Spinning at 3,000 rpm under a robotic mower, this part carries three swinging blades, each of which pulls outward with about 38 N. Its datum is the lower face of the motor's hub: a pilot 16 mm across projects 3.5 mm down from it, and four M4 threads lie on a 32 mm circle. The blades turn on M4 shoulder screws at 87.5 mm radius, equally spaced, whose shoulders seat 10.6 mm below the datum; a blade reaches 27 mm from its pivot and must be free to swing right round. Above, a fixed shield lies 6 mm over the datum and has a ring from 38 to 40 mm radius that reaches down to 1.5 mm over it, where grass must be kept from the motor shaft. Stones and wet grass strike it; yearly need, 20,000.

At a rim speed of 30 m/s the disc's own hoop stress is only 1,360 × 30² = 1.2 MPa, so plastic will do. I choose PA6-GF30 for stiffness and mould it 3 mm thick with a 97 mm radius.

The disc is dished. Its rim lies 7.6 mm lower than its middle, which puts the blades at their height and keeps the heads of the four hub screws above the cutting plane. The dish also stiffens the plate.

Plastic threads would wear at each blade change, so each pivot has an 11 mm boss with a 5 mm hole for a metal M4 insert, 8 mm long. The bosses stand up toward the shield and leave the blade's side flat.

A ring 4 mm high at 34 to 36 mm radius runs inside the shield's ring. They overlap by 2.5 mm with about 2 mm between them, a labyrinth that makes grass turn twice on its way to the shaft.

The part in OpenSCAD (millimetres):

```openscad
// Blade disc, about the spindle's axis.
//
// z is the height over the ground at the top cutting setting; the datum, the
// lower face of the motor's hub, lies at HUB_Z = 67.

$fn = 96;

LEAST_DRAFT = 0.6;
INSERT_L = 8;
CUT_Z = 55;
BLADES = 3;
BLADE_R = 87.5;
DISC_R = 97;
DISC_T = 3;
DISC_Z = CUT_Z + 1.4;
DISC_CENTRE = CUT_Z + 9;
DISC_BOLTS = 32;
HUB_Z = DISC_CENTRE + DISC_T;
HUB_PILOT = 16;

top = DISC_Z + DISC_T;
eps = 0.01;

function slope(height, angle) = abs(height) * tan(angle);

function unit(v) = v / norm(v);

// The points of an arc of radius r that rounds the corner at p.
function bend(before, p, after, r, steps = 12) =
    let (
        into = unit(p - before),
        out = unit(after - p),
        turn = atan2(into.x * out.y - into.y * out.x, into * out),
        hand = sign(turn),
        heading = atan2(into.y, into.x),
        centre = p - into * r * tan(abs(turn) / 2) + hand * r * [-into.y, into.x]
    )
    [for (i = [0 : steps])
        let (a = heading + turn * i / steps)
        centre + hand * r * [sin(a), -cos(a)]];

// Half a section through the z axis, from [radius, z] or [radius, z, corner radius].
module section(corners) {
    n = len(corners);
    points = [for (c = corners) [c[0], c[1]]];
    polygon([for (k = [0 : n - 1])
        each len(corners[k]) < 3
            ? [points[k]]
            : bend(points[(k + n - 1) % n], points[k], points[(k + 1) % n], corners[k][2])]);
}

// A round boss along z: d across at z0, narrowing toward z1.
module peg(d, z0, z1, draft = LEAST_DRAFT) {
    translate([0, 0, z0])
        cylinder(h = z1 - z0, r1 = d / 2, r2 = d / 2 - slope(z1 - z0, draft));
}

// A cored hole up along z from its mouth at z0 to z1, with a lead-in.
module bore(d, z0, z1, lead) {
    r = d / 2;
    rotate_extrude()
        polygon([
            [0, z0 - eps], [r + lead, z0 - eps], [r + lead, z0],
            [r, z0 + lead], [r, z1], [0, z1]
        ]);
}

module blade_locations() {
    for (k = [0 : BLADES - 1])
        rotate([0, 0, k * 360 / BLADES])
            translate([BLADE_R, 0, 0])
                children();
}

difference() {
    union() {
        // dished, with a ring that runs inside the shield's ring as a labyrinth
        rotate_extrude($fn = 360)
            section([
                [HUB_PILOT / 2 + 0.05, DISC_CENTRE],
                [43, DISC_CENTRE, 8],
                [68, DISC_Z, 11],
                [DISC_R, DISC_Z],
                [DISC_R - 0.1, top],
                [68.5, top, 8],
                [43.5, HUB_Z, 11],
                [36.1, HUB_Z],
                [36, HUB_Z + 4],
                [34.2, HUB_Z + 4],
                [34.1, HUB_Z],
                [HUB_PILOT / 2 + 0.05, HUB_Z]
            ]);
        blade_locations()
            peg(11, top - 1, DISC_Z + INSERT_L + 3);
    }

    blade_locations()
        bore(5, DISC_Z, DISC_Z + INSERT_L + 1, 0.2);

    for (a = [45 : 90 : 315])
        rotate([0, 0, a])
            translate([DISC_BOLTS / 2, 0, DISC_CENTRE - eps])
                cylinder(h = DISC_T + 2 * eps, r = 2.25);
}
```
